On top of a motor's housing this cover shelters the joint between the power lead and the stator, against water jets; positions are from the point midway between two M3 threads, 24 mm apart across the housing's flat, rearward positive. The flat is smooth for 22.5 mm to either side, a window for the stator's plug runs from -1.9 to 11.5, an earth screw stands at 9 and 9 mm to one side, a 2 mm pin rises 1.5 mm from the flat at -9.7 and 9.7 mm to the same side, the wires need about 10 mm of height, and the housing ends in a seam at 16, which the sealing line mustn't cross. The 6.5 mm lead leaves forward, 6.6 mm above the flat, and comes with plugs on both ends, so it can't be threaded through a hole; it carries a rubber bush (neck 7.9 mm, collar 10.2 mm wide and 1.5 thick, with a tongue down to the gasket) and a ring 8.6 mm across flats and 2.5 long that must take pull and twist. The 1 mm gasket works at 0.8 mm, there is 20 mm of height, and 30,000 are needed a year.

The lead can't pass through a hole, so the outlet comes down over it. Its front wall has a slot open at the rim, 7.6 mm wide at the lead and widening downward by 2° a side. As the outlet is screwed down, the slot wedges the 7.9 mm bush tight.

Behind the wall, a channel takes the bush's collar, and a pocket holds the ring by its flats, so pull and twist end in the plastic. All of this opens downward, so PBT-GF30 can be moulded in a plain two-plate tool with no slides.

The body is 32 mm wide, well within the flat, 33.5 mm long and 13.2 mm high, with 2 mm walls. A cross wall at 14.9 mm presses the gasket just before the seam. The screws sit in open side notches, 5.6 mm above the rim, and 0.8 mm collars below them limit the squeeze. The screws stand outside the gasket's seal, and their threads go right through the housing's wall, so thread-locker must seal them against the jets.

The part in CadQuery (millimetres):

```python
"""Power outlet. It comes down over the finished lead; the slot in its front wall wedges the bush.

x runs rearward from the line of the screws, and z up from the rim, which lies 0.8 above the housing's flat.
"""

from math import cos, radians, sin, tan
import cadquery as cq

m3_clear = 3.4
gasket_seated = 0.8
land_d = 5.6
outlet_front = -13
outlet_rear = 20.5
outlet_bevel = 10
outlet_w, outlet_top_w, outlet_knee, outlet_h, outlet_wall = 32, 28, 5.6, 13.2, 2
outlet_screws, outlet_notch_w, outlet_seat, outlet_cable_up = 24, 6.6, outlet_knee, 5.8
outlet_boss_w = 9.6
seal_wall_at = 14.9
cradle_wall = 1.4
slot_draft = 2
cable_d = 6.5
bush_hole = 7.6
bush_collar_t = 1.5
outlet_collar = 10.2
crimp_af, crimp_l, crimp_play = 8.6, 2.5, 0.2  # a hexagon, wider than the bush's hole


def lean(height, angle):
    return height * tan(radians(angle))


def polar(r, angle):
    return r * cos(radians(angle)), r * sin(radians(angle))


def land():
    """A collar under a screw's boss: it meets the metal when the gasket is squeezed by a fifth."""
    return (
        cq.Workplane("XZ")
        .polyline([
            (m3_clear / 2, -gasket_seated),
            (land_d / 2 - 0.03, -gasket_seated),
            (land_d / 2, 0),
            (m3_clear / 2, 0),
        ])
        .close()
        .revolve(360, (0, 0, 0), (0, 1, 0))
    )


def outlet_body(wall=0):
    """The outlet's outside or, with a wall, its room."""
    half, top_half, top = outlet_w / 2 - wall, outlet_top_w / 2 - wall, outlet_h - wall
    front, rear = outlet_front + wall, outlet_rear - wall
    knee = outlet_knee - wall / 3
    side = [(half, 0), (half - lean(knee, 1), knee), (top_half, top)]
    profile = (
        cq.Workplane("XZ", origin=(0, outlet_w, 0))
        .polyline([
            (front, 0),
            (rear, 0),
            (rear - lean(knee, 1), knee),
            (outlet_rear - outlet_bevel - wall / 3, top),
            (front + lean(top, 1), top),
        ])
        .close()
        .extrude(2 * outlet_w)
    )
    return (
        cq.Workplane("YZ", origin=(-outlet_w, 0, 0))
        .polyline(side + [(-y, z) for y, z in reversed(side)])
        .close()
        .extrude(2 * outlet_w)
        .intersect(profile)
        .edges()
        .filter(lambda e: e.BoundingBox().zmax > outlet_knee + 1 or e.BoundingBox().zlen > 1)
        .fillet(0.6)
    )


def outlet_notches(width, depth):
    """Slots about the screws, open to the sides, from the top down."""
    return (
        cq.Workplane("XY", origin=(0, 0, outlet_h))
        .pushPoints([(0, outlet_w / 2), (0, -outlet_w / 2)])
        .slot2D(outlet_w - outlet_screws + width, width, 90)
        .extrude(-depth, taper=1)
    )


def arch(width, start, length):
    """Round about the power lead, and widening downward to the outlet's rim; it starts behind the outlet's front face."""
    side = polar(width / 2, slot_draft)
    foot = side[0] + lean(outlet_cable_up + side[1], slot_draft)
    return (
        cq.Workplane("YZ", origin=(outlet_front + start, 0, outlet_cable_up))
        .moveTo(*side)
        .threePointArc((0, width / 2), (-side[0], side[1]))
        .lineTo(-foot, -outlet_cable_up)
        .lineTo(foot, -outlet_cable_up)
        .close()
        .extrude(length)
    )


collar_back = outlet_wall + lean(outlet_cable_up, 1) + bush_collar_t
ring_back = collar_back + crimp_l + crimp_play


def outlet_room():
    # A cross wall presses the gasket before the seam of housing and bracket; a cradle stands behind the front wall
    cross_wall = (
        cq.Workplane("XY", origin=(seal_wall_at, 0, outlet_h))
        .rect(outlet_wall + 0.3, outlet_w)
        .extrude(-outlet_h, taper=1)
    )
    cradle_l = ring_back + cradle_wall + 0.3
    cradle = (
        cq.Workplane("XY", origin=(outlet_front + cradle_l / 2, 0, outlet_h))
        .rect(cradle_l, outlet_collar + 2 * cradle_wall + 1)
        .extrude(-outlet_h, taper=1)
    )
    # Open from below: the channel for the bush's collar, the pocket that holds the strain ring by its flats, and the cores' slot
    channel_half = (outlet_collar + 2 * crimp_play + 0.2) / 2
    pocket_half = (crimp_af + crimp_play) / 2 + lean(outlet_cable_up, 1)
    channel_end = outlet_front + collar_back + 0.1
    side = [
        (outlet_front + outlet_wall, -channel_half),
        (channel_end, -channel_half),
        (channel_end, -pocket_half),
        (outlet_front + ring_back, -pocket_half),
    ]
    pockets = (
        cq.Workplane("XY")
        .polyline(side + [(x, -y) for x, y in reversed(side)])
        .close()
        .extrude(outlet_h - outlet_wall - 0.1, taper=1)
    )
    return (
        outlet_body(outlet_wall)
        .cut(outlet_notches(outlet_boss_w, outlet_h))
        .cut(cross_wall)
        .cut(cradle)
        .union(pockets)
        .union(arch(cable_d + 0.5, ring_back - 1, cradle_wall + 2))
    )


outlet = (
    outlet_body()
    .cut(outlet_room())
    .cut(outlet_notches(outlet_notch_w, outlet_h - outlet_seat))
)
screw_hole = cq.Workplane(obj=cq.Solid.makeCone(m3_clear / 2, m3_clear / 2 + 0.06, outlet_seat))
for y in (-outlet_screws / 2, outlet_screws / 2):
    outlet = outlet.union(land().translate((0, y, 0))).cut(screw_hole.translate((0, y, 0)))
outlet = outlet.cut(arch(bush_hole, 0, outlet_wall + 1))

result = outlet
```
